This is the bottom of a store robot's chassis; 30 a year. Datum: the middle of the plan, x across, y rearward. The underside lies 25 mm above the floor.

- M6 posts stand on it at (±184, ±90), (±58, ±222), (±170, ±132), (±32, ±250), (±195, ±148).
- Two drive pivots stand on it, each with M6 threads at (±127.5 ±13, −120 ±9) and 5 mm dowels at (±127.5 ±17, −120). Each pushes with up to 133 N.
- Drive wheels, 150 × 40, turn at x = ±170 to ±210, axle at y = 0 and 75 above the floor. They can fall by 10; then their arms land on the plate's top face at x = ±95 to ±160, y = 30, so it must be whole there.
- Casters sweep 46 mm round (±135, ±193).
- The dock block has 27 mm bosses at (±20, 214) and M4 screws at (±39, 214). The dock's blades slide along the underside to reach them, so no post fixing may stand proud.
- Bumpers must stop on its edge after 8 mm across and 20 lengthwise. At rest their inner faces lie 224 and 283 from the middle.

The edge is set by the bumpers: 224 − 8 = 216 mm half width and 283 − 20 = 263 half length.

I laser-cut it from 5 mm mild steel. Steel is cheap, and its weight does good this low. The thickness also lets an M6 countersunk head sink flush: the cone is 3.4 mm deep and leaves 1.6 of straight hole. All twenty post holes are countersunk from below, so the dock's blades meet no head.

The wheel openings reach 72 mm fore and aft of the axle. At the plate's top face a wheel that has fallen by 10 needs √(75² − 35²) = 66, so at least 4 stay free as it swings. Caster openings of 100 mm leave 4 round the sweep and break out through the corners; the horns beside them are rounded to 4 mm.

Dowel holes are 5.05 mm, a slip fit, so the pivots drop in already aligned and the screws only clamp. That play allows only 0.05 mm of error in the 34 between a pivot's two dowels. The laser holds only about 0.1 mm, and a reamer would follow its holes, so it leaves these four out and they are drilled and reamed on a mill in one clamping. Holes of 28 mm pass the dock's bosses, and its M4 screws are tapped straight into the plate.

The model, in FreeCAD:

```python
"""Floor plate."""

import math
import FreeCAD as App
import Part
from FreeCAD import Vector

NOSE_R, SIDE_R = 500, 1500  # radii of nose and side
BUMPER_X, BUMPER_Y, BUMPER_R = 227, 286, 120  # the bumpers stand proud of all above them, so that a wall or a leg meets them first
BAND_WALL = 3
BUMPER_MOUNTS = [(x * s, -y) for x, y in ((32, 250), (195, 148)) for s in (1, -1)]
FLOOR_T = 5
FLOOR_HORN = 4
BUMPER_TRAVEL = (8, 20)
FLOOR = (BUMPER_X - BAND_WALL - BUMPER_TRAVEL[0], BUMPER_Y - BAND_WALL - BUMPER_TRAVEL[1], BUMPER_R - BAND_WALL)  # the edge of the floor plate stops the bumpers
DECK_POST_X = 184
DECK_POST_Y = 90
DECK_POSTS = [(x, y) for x in (DECK_POST_X, -DECK_POST_X) for y in (-DECK_POST_Y, DECK_POST_Y)]
SINK_D = 13.44
WHEEL_WAY = 144
BLOCK_X = (95, 160)
GUARD_X = 165
ARM_LONG = 120
ARM_X = sum(BLOCK_X) / 2
PIVOT_FEET = (26, 18)
PIVOT_DOWELS = 34
DOWEL_SLIP = 5.05
CASTER_X = 135
CASTER_Y = 193
CASTER_WAY = 100
BRIDGE_SPACERS = [(x * s, -y) for x, y in ((58, 222), (170, 132)) for s in (1, -1)]
DOCK_Y = 214
DOCK_SPAN = 40
DOCK_SCREWS = 78
CONTACT_WAY = 28
CLEAR = {3: 3.4, 4: 4.5, 5: 5.5, 6: 6.6, 8: 9}


def grid(wide, high, x=0.0, y=0.0):
    """The corners of a rectangle, or its two ends if one size is nought."""
    return [(x + u, y + v) for u in sorted({-wide / 2, wide / 2}) for v in sorted({-high / 2, high / 2})]


def turned(spots):
    """The same spots at the other end of the robot."""
    return [(-x, -y) for x, y in spots]


def punch(d, spots):
    """Round cutters through the plate."""
    return [Part.makeCylinder(d / 2, FLOOR_T, Vector(x, y, 0)) for x, y in spots]


def meet(a, a_far, b, b_far):
    """The point so far from a and from b, to the right of the way from a to b."""
    span, way = (b - a).Length, (b - a).normalize()
    along = (a_far ** 2 - b_far ** 2 + span ** 2) / (2 * span)
    return a + way * along + Vector(way.y, -way.x, 0) * math.sqrt(a_far ** 2 - along ** 2)


def toward(centre, spot, r):
    """The point of a circle that lies toward a spot."""
    return centre + (spot - centre).normalize() * r


def floor_outline():
    """The floor in plan: a nose, a corner and a side arc in each quarter, and the caster's way."""
    (wide, long, corner), nose, side = FLOOR, NOSE_R, SIDE_R
    way_r, horn = CASTER_WAY / 2, FLOOR_HORN
    a, b = Vector(0, long - nose, 0), Vector(wide - side, 0, 0)
    c = meet(a, nose - corner, b, side - corner)
    q = toward(b, c, side)

    # each caster's way opens into the corner
    caster = Vector(CASTER_X, CASTER_Y, 0)
    # rounds the horns beside it
    nose_horn = meet(caster, way_r + horn, a, nose - horn)
    side_horn = meet(c, corner - horn, caster, way_r + horn)
    n1, n2 = toward(a, nose_horn, nose), toward(caster, nose_horn, way_r)
    s1, s2 = toward(c, side_horn, corner), toward(caster, side_horn, way_r)

    quarter = [
        q, toward(c, (q + s1) * 0.5, corner),
        s1, toward(side_horn, (s1 + s2) * 0.5, horn),
        s2, toward(caster, c, way_r),
        n2, toward(nose_horn, (n1 + n2) * 0.5, horn),
        n1,
    ]
    half = [(q.x, -q.y), (wide, 0)] + [(p.x, p.y) for p in quarter]
    half += [(0, long)] + [(-p.x, p.y) for p in quarter[:0:-1]]
    points = [Vector(x, y, 0) for x, y in half + turned(half) + half[:1]]
    return Part.Face(Part.Wire([Part.Arc(*points[k:k + 3]).toShape() for k in range(0, len(points) - 1, 2)]))


BUMPER_POSTS, SPACERS = (spots + turned(spots) for spots in (BUMPER_MOUNTS, BRIDGE_SPACERS))
PIVOT_SCREWS, PIVOT_PINS = ([spot for x in (ARM_X, -ARM_X) for spot in grid(*size, x, -ARM_LONG)] for size in (PIVOT_FEET, (PIVOT_DOWELS, 0)))
FLOOR_POSTS = DECK_POSTS + SPACERS + BUMPER_POSTS


def make_floor_plate():
    plate = floor_outline().extrude(Vector(0, 0, FLOOR_T))

    cutters = []
    for x, y in grid(2 * (GUARD_X + 41), 0):
        way = Part.makeBox(80, WHEEL_WAY, FLOOR_T, Vector(x - 40, y - WHEEL_WAY / 2, 0))
        upright = [e for e in way.Edges if e.BoundBox.ZLength > FLOOR_T / 2]
        cutters.append(way.makeFillet(6, upright))
    cutters += punch(CONTACT_WAY, grid(DOCK_SPAN, 0, 0, DOCK_Y))
    cutters += punch(CLEAR[6], PIVOT_SCREWS + FLOOR_POSTS)
    cutters += punch(4, grid(DOCK_SCREWS, 0, 0, DOCK_Y))
    cutters += punch(DOWEL_SLIP, PIVOT_PINS)
    plate = plate.cut(cutters)

    # no head stands in the way of the dock's blades
    sinks = [Part.makeCone(SINK_D / 2, CLEAR[6] / 2, (SINK_D - CLEAR[6]) / 2, Vector(x, y, 0)) for x, y in FLOOR_POSTS]
    return plate.cut(sinks)


result = make_floor_plate()
Part.show(result)
```
